- Removable plate between a robot's tool face and the customer's gripper. One per robot, 600 a year.
- Datum: the tool axis, on the tool face.
- Robot side, ISO 9409-1-100-6-M8: a 125 mm flange with a 63 H7 recess 6 mm deep, six M8 threads on a 100 mm circle from 0° in 60° steps, and an 8 mm dowel at 90° on that circle.
- Gripper side: a steel block covers x −85 to 15 and y −38 to 52 mm. It is held by an M10 screw at (−38, 8) and an 8 mm dowel at (−70, 35).
- Customers want a bare field beyond the flange on the +x side, at least 60 × 150 mm, for their own holes.
- Behind that field, an ear on the robot's hand comes within 3 mm of the tool face, 80 to 102 mm from the axis. It doesn't turn with the flange, so the plate sweeps past it.
- Load: 45 kg with its centre up to 120 mm out and 150 mm off the axis.
- The plate's mass counts against those 45 kg. Coolant splash.

Customers will drill and tap this plate, so it is weldable S355, 20 mm thick: enough for full threads and sunk screw heads. It is flame-cut from plate, milled on both faces and zinc-plated.

A 62.92 mm spigot, 4 mm high, centres it in the 63 H7 recess, and the dowel hole is placed from that spigot. Four M8 screws, at 0° to 180°, hold it. The static moment is 441 N × 0.192 m = 85 Nm, or less than 1 kN on a screw. Of the other two positions, the one at 240° would break through the slanted lower edge. Two of the heads lie under the gripper's block, so all are sunk below the face.

Toward +x the plate widens to x = 135, which leaves a bare field 72 mm wide beyond the flange. The customer's screws there must end within the plate's 20 mm, and no nut or head may sit behind it: whatever stands out 3 mm at the back strikes the ear on the hand when the flange turns. One edge has an M10 thread. The plate weighs about 5.6 kg, which the customer loses from the payload.

The model, in build123d:

```python
"""Adapter plate."""

from collections import namedtuple
from math import acos, cos, radians, sin, tan
from build123d import *

X, Y, Z = Vector(1, 0, 0), Vector(0, 1, 0), Vector(0, 0, 1)
Holes = namedtuple("Holes", "plane spots d depth tap sink ream through lead", defaults=(0, None, False, False, 0))
BoltCircle = namedtuple("BoltCircle", "count d thread first")


def facing(origin, way, across=None):
    """The plane at origin whose normal is way."""
    return Plane(origin, across or (Y if abs(Vector(way).X) > 0.99 else X), way)


def at_spot(plane, spot, height=0):
    return Plane(plane.from_local_coords((*spot, height)), plane.x_dir, plane.z_dir)


def polar(r, angle):
    return (r * cos(radians(angle)), r * sin(radians(angle)))


def ring_of(bolts):
    return [polar(bolts.d / 2, bolts.first + 360 * k / bolts.count) for k in range(bolts.count)]


PITCH = {3: 0.5, 4: 0.7, 5: 0.8, 6: 1, 8: 1.25, 10: 1.5, 12: 1.75, 16: 2, 20: 2.5}
CLEAR = {3: 3.4, 4: 4.5, 5: 5.5, 6: 6.6, 8: 9, 10: 11, 12: 13.5, 16: 17.5, 20: 22}  # ISO 273 medium
DRILL_POINT = 118
FLANGE_RECESS = 63
FLANGE_PIN = 8
FLANGE_BOLTS = BoltCircle(6, 100, 8, 0)
FLANGE_PIN_AT = polar(FLANGE_BOLTS.d / 2, 90)
ADAPTER, ADAPTER_THICK = [(-85, -38, 4), (-50, -38), (135, -88, 8), (135, 104, 8), (-85, 104, 4)], 20
BLOCK_BORE_AT = (-38, 8)
BLOCK_PIN_AT = (-70, 35)
ADAPTER_SPIGOT, ADAPTER_SPIGOT_D = 4, FLANGE_RECESS - 0.08  # e8
ADAPTER_HOLES = {
    "flange": Holes(Plane.XY.offset(ADAPTER_THICK), ring_of(FLANGE_BOLTS)[:4], CLEAR[8], ADAPTER_THICK, sink=(14, 10), through=True),
    "block": Holes(Plane.XY.offset(ADAPTER_THICK), [BLOCK_BORE_AT], 10, ADAPTER_THICK, ADAPTER_THICK, through=True),
    "block pin": Holes(Plane.XY.offset(ADAPTER_THICK), [BLOCK_PIN_AT], FLANGE_PIN, 8, ream=True),
    "flange pin": Holes(facing((*FLANGE_PIN_AT, 0), -Z), [(0, 0)], FLANGE_PIN, 8, ream=True),
    "edge": Holes(facing((ADAPTER[0][0], 70, ADAPTER_THICK / 2), -X), [(0, 0)], 10, 24, 19),
}


def outline(corners):
    """A closed wire through corners (u, v), or (u, v, radius) where they are rounded."""
    points = [Vector(c[0], c[1]) for c in corners]
    ends, edges = [], []
    for k, (corner, p) in enumerate(zip(corners, points)):
        r = corner[2] if len(corner) > 2 else 0
        a, b = (points[k - 1] - p).normalized(), (points[(k + 1) % len(points)] - p).normalized()
        half = acos(max(-1, min(1, a.dot(b)))) / 2
        reach = r / tan(half)
        ends.append((p + a * reach, p + (a + b).normalized() * (r / sin(half) - r) if r else None, p + b * reach))
    for k, (start, middle, end) in enumerate(ends):
        following = ends[(k + 1) % len(ends)][0]
        if middle:
            edges.append(Edge.make_three_point_arc(start, middle, end))
        if (following - end).length > 1e-6:
            assert (following - end).dot(points[(k + 1) % len(ends)] - points[k]) > 0, f"the radius at {corners[k]} is too large"
            edges.append(Edge.make_line(end, following))
    return Wire(edges)


def inset(corners, by):
    """The outline with every side moved inward."""
    points = [Vector(c[0], c[1]) for c in corners]
    sense = 1 if sum(p.cross(q).Z for p, q in zip(points, points[1:] + points[:1])) > 0 else -1
    moved = []
    for k, (corner, p) in enumerate(zip(corners, points)):
        a, b = (p - points[k - 1]).normalized(), (points[(k + 1) % len(points)] - p).normalized()
        q = p + Z.cross(a + b) * (sense * by / (1 + a.dot(b)))
        r = corner[2] if len(corner) > 2 else 0
        moved.append((q.X, q.Y, r and max(r - by * (1 if a.cross(b).Z * sense > 0 else -1), 0.5)))
    return moved


def turned(profile, plane=Plane.XY, mode=Mode.ADD):
    """Revolves corners (radius, height) about the plane's normal."""
    section = Plane(plane.origin, plane.x_dir, -plane.y_dir) * Face(outline(profile))
    return revolve(section, Axis(plane.origin, plane.z_dir), mode=mode)


def disc(d, start, end, plane=Plane.XY, mode=Mode.ADD, bore=0):
    return turned([(bore / 2, start), (d / 2, start), (d / 2, end), (bore / 2, end)], plane, mode)


def slab(corners, start, end, plane=Plane.XY, mode=Mode.ADD, draft=0, edge=0):
    """Extrudes an outline from start to end; it narrows by the draft, and its far edge is rounded."""
    foot = plane.offset(start) * outline(corners)
    if draft:
        solid = Solid.make_loft([foot, plane.offset(end) * outline(inset(corners, abs(end - start) * tan(radians(draft))))], True)
    else:
        solid = Solid.extrude(Face(foot), plane.z_dir * (end - start))
    if edge:
        solid = solid.fillet(edge, solid.edges().group_by(Axis(plane.origin, plane.z_dir * (end - start)))[-1])
    add(solid, mode=mode)


def drill_size(holes):
    """The drill before tap or reamer."""
    if holes.tap:
        return holes.d - PITCH[holes.d]
    return round(holes.d) - 0.25 if holes.ream else holes.d


def drill(*patterns):
    """Cuts hole patterns: counterbore, thread or reamed length, and the drill's own depth and point."""
    tools = []
    for h in patterns:
        r, core = h.d / 2, drill_size(h) / 2
        top = h.lead + 0.5
        profile = [(0, top), (h.sink[0] / 2, top), (h.sink[0] / 2, -h.sink[1]), (r, -h.sink[1])] if h.sink else [(0, top), (r, top)]
        if h.through:
            profile += [(r, -h.depth - 1), (0, -h.depth - 1)]
        else:
            full, end = h.tap or h.depth, h.depth + h.ream
            profile += [(r, -full), (core, -full)] * (core < r) + [(core, -end), (0, -end - core / tan(radians(DRILL_POINT / 2)))]
        tool = Solid.revolve(Plane.XZ * Face(outline(profile)), 360, Axis.Z)
        tools += [at_spot(h.plane, spot).location * tool for spot in h.spots]
    add(tools, mode=Mode.SUBTRACT)


LEAD_IN = 0.5

with BuildPart() as plate:
    slab(ADAPTER, 0, ADAPTER_THICK)
    disc(ADAPTER_SPIGOT_D, -ADAPTER_SPIGOT, 0)
    chamfer(plate.edges().group_by(Axis.Z)[0], LEAD_IN)
    drill(*ADAPTER_HOLES.values())

result = plate.part
```
